Design the arm between the forged head of a bolt cutter and the hand grip. The head ends in a shoulder 22.5 mm wide, from which a flat oval spigot projects 50 mm. The spigot is 18 by 8 mm, with a 3 mm radius at its root and a round hollow in each flat side 38.5 mm from the shoulder.

Measured from the shoulder, the arm follows the spigot's axis to 112 mm, then turns 5 degrees toward the other handle and ends at 256 mm. The last 95 mm carry a soft grip with a 17 mm round bore, which is stretched on.

The user pushes with 400 N at 219 mm, mostly in the plane of the spigot's wide side but sometimes across it. The arm must not turn or pull off. Keep it light, since the whole tool may weigh only 1.8 kg. It is left out in the rain. 40,000 a year.

Low mass and a bending load call for a tube. Round S355 tube, 18 × 2 mm, is cut, bent and then flattened at the mouth to 22.6 × 12.6 mm. The oval's girth is 59.6 mm against 56.5 mm for the round tube, so the wall stretches by only about 5 %.

The mouth is pushed on the spigot with 0.6 mm of play and crimped all round to 22 × 12 mm. A dimple 1.8 mm deep goes into each hollow against pulling off, and the oval stops it turning. A cone inside the mouth gives room for the spigot's root radius.

Just past the spigot, 400 N × 169 mm gives about 157 MPa in plane and 222 MPa sideways, below the 355 MPa yield.

The oval fades to round by 105 mm, and the bend, at a 140 mm radius, begins after that, so flattening the mouth does not disturb the bend. A 0.6 mm chamfer at the far end starts the grip. Powder coat keeps the rain off.

The model, in CadQuery:

```python
"""Handle tube. As crimped; or with play, as it is pushed on the spigot."""

import math

import cadquery as cq

TUBE_D, OVAL_W, OVAL_L, ROUND_AT = 18, 22, 50, 105      # flat oval at the mouth, round from the bend on
TUBE_WALL, OVAL_T = 2, 12
SEAM = 0.5                         # between mouth and shoulder
BELL_L, BELL_W = 1.8, 1            # cone in the mouth, which clears the root of the spigot
TUBE_CHAMFER = 0.6                 # starts the grip
BEND_AT, BEND_ANGLE, BEND_R = 112, 5, 140
TUBE_REST = 144                    # from the bend to the end
DIMPLE_AT, DIMPLE_R, DISH_R = 38.5, 4, (26, 14)
DIMPLE_DEPTH, DISH_DEPTH = 1.8, 0.6


def dimples(inset):
    """What the crimp displaces on both flat sides, a pit in a shallow dish: outside the tube, or with the wall as inset inside."""
    dish_bottom = OVAL_T / 2 - DISH_DEPTH - inset
    pit = cq.Workplane("XY", origin=(DIMPLE_AT, 0, OVAL_T / 2 - DIMPLE_DEPTH + DIMPLE_R)).sphere(DIMPLE_R + inset)
    punch = (
        cq.Workplane("XY", origin=(DIMPLE_AT, 0, OVAL_T / 2 - DISH_DEPTH + DISH_R[1]))
        .ellipseArc(DISH_R[0] + inset, DISH_R[1] + inset, 180, 360, sense=1, startAtCurrent=False)
        .close()
        .revolve(360, (0, 0, 0), (1, 0, 0))
        .union(pit)
        # the rim between pit and dish
        .edges().filter(lambda e: dish_bottom < e.Center().z < OVAL_T / 2)
        .fillet(DIMPLE_R - inset)
    )
    return [punch, punch.mirror("XY", (0, 0, 0))]


def tube_path(start):
    angle = math.radians(BEND_ANGLE)
    tangent = BEND_R * math.tan(angle / 2)
    return (
        cq.Workplane("XY")
        .moveTo(start, 0)
        .lineTo(BEND_AT - tangent, 0)
        .tangentArcPoint(
            (BEND_AT + tangent * math.cos(angle), -tangent * math.sin(angle)), relative=False
        )
        .lineTo(BEND_AT + TUBE_REST * math.cos(angle), -TUBE_REST * math.sin(angle))
        .wire()
    )


def oval(x, inset, play):
    """Outline of the flat oval at x."""
    r = (OVAL_T + play) / 2 - inset
    a = (OVAL_W - OVAL_T) / 2
    return (
        cq.Workplane("YZ", origin=(x, 0, 0))
        .moveTo(a, -r)
        .threePointArc((a + r, 0), (a, r))
        .lineTo(-a, r)
        .threePointArc((-a - r, 0), (-a, -r))
        .close()
        .val()
    )


def tube_body(inset, play):
    """The tube as a solid: its outside, or with the wall as inset its bore."""
    round_end = cq.Workplane("YZ", origin=(ROUND_AT, 0, 0)).circle(TUBE_D / 2 - inset)
    flat = cq.Solid.makeLoft(
        [oval(SEAM, inset, play), oval(OVAL_L, inset, play), round_end.val()], True
    )
    body = cq.Workplane(obj=flat).union(round_end.sweep(tube_path(ROUND_AT)))
    if not play:
        for punch in dimples(inset):
            body = body.cut(punch)
    return body


play = 0

bell = cq.Solid.makeLoft(
    [oval(SEAM, TUBE_WALL - BELL_W, play), oval(SEAM + BELL_L, TUBE_WALL, play)], True
)

result = (
    tube_body(0, play)
    .edges(">X").chamfer(TUBE_CHAMFER)
    .cut(tube_body(TUBE_WALL, play))
    .cut(cq.Workplane(obj=bell))
)
```
